A latch on a wooden case consists of an outer and an inner plate, which turn together and grip the leaves of the case between them. This part is their axle and keeps them apart.

From the axis and the inner plate's face:

- It turns in a 29 mm hole, lined with 2 mm felt, in a leaf 9 mm thick. The felt should brake it, squeezed by 15 to 25%.
- The plates need 0.3 to 0.8 mm more than the leaf's thickness between them.
- The outer plate is 15 mm thick and has a 5 mm hole on the axis, to be filled flush.
- Two 4 mm screws run from plate to plate, 6 mm to either side of the axis and 6 mm below it.
- A tug on the latch makes the inner plate press with about 900 N near the upper rim, while each screw pulls 550 N.

Make 300 a year, for 2,000 openings each.

The load arrives as pressure near the rim, so the axle is made as wide as the felt allows. A diameter of 25.8 mm squeezes the felt from 2 to 1.6 mm, or 20%. A thin dowel would have to take the plates' prying in bending; here wide shoulders press and the screws pull.

It is turned from beech rod. The grain runs along the axis, so the plates bear on end grain, its strongest direction. The shoulders are faced 9.6 mm apart, which gives the leaf 0.6 mm of play.

A 4.9 mm spigot, 15 mm long, is glued through the outer plate and ends flush. Chamfers of 0.5 mm lead the body into the felt and the spigot into its hole.

The screw holes are 4.5 mm, a loose fit, because only about 2 mm of wood lies outside them and a biting thread could split it. The felt's grip and wear are to be tested.

The model, in CadQuery:

```python
"""Pivot."""

import cadquery as cq

PLY = 9  # frames, leaves and inner latch plate
LATCH_T = 15  # outer plate, thick enough to hold the screws behind a closed face
LATCH_PLAY = 0.6  # of the leaves between the plates
PIVOT_HOLE = 29  # in the flap, covered by the plates
FELT_T = 2
FELT_SQUEEZE = 0.4
PIVOT_D = PIVOT_HOLE - 2 * (FELT_T - FELT_SQUEEZE)
PIVOT_L = PLY + LATCH_PLAY  # from shoulder to shoulder
PIVOT_CHAMFER = 0.5  # leads into the felt and the outer plate
SPIGOT_HOLE = 5  # the pivot's spigot is glued through the outer plate and ends flush
GLUE_PLAY = 0.1
SPIGOT_D = SPIGOT_HOLE - GLUE_PLAY
LATCH_SCREWS = [(-6, -6), (6, -6)]  # from the pivot's axis; they also key the plates in line
SCREW_HOLE = 4.5

spigot = cq.Workplane("XY").circle(SPIGOT_D / 2).extrude(PIVOT_L + LATCH_T)
screw_holes = cq.Workplane("XY").pushPoints(LATCH_SCREWS).circle(SCREW_HOLE / 2).extrude(PIVOT_L)

pivot = (
    cq.Workplane("XY")
    .circle(PIVOT_D / 2)
    .extrude(PIVOT_L)
    .union(spigot)
    .faces("<Z or >Z")
    .edges()
    .chamfer(PIVOT_CHAMFER)
    .cut(screw_holes)
)

result = pivot
```
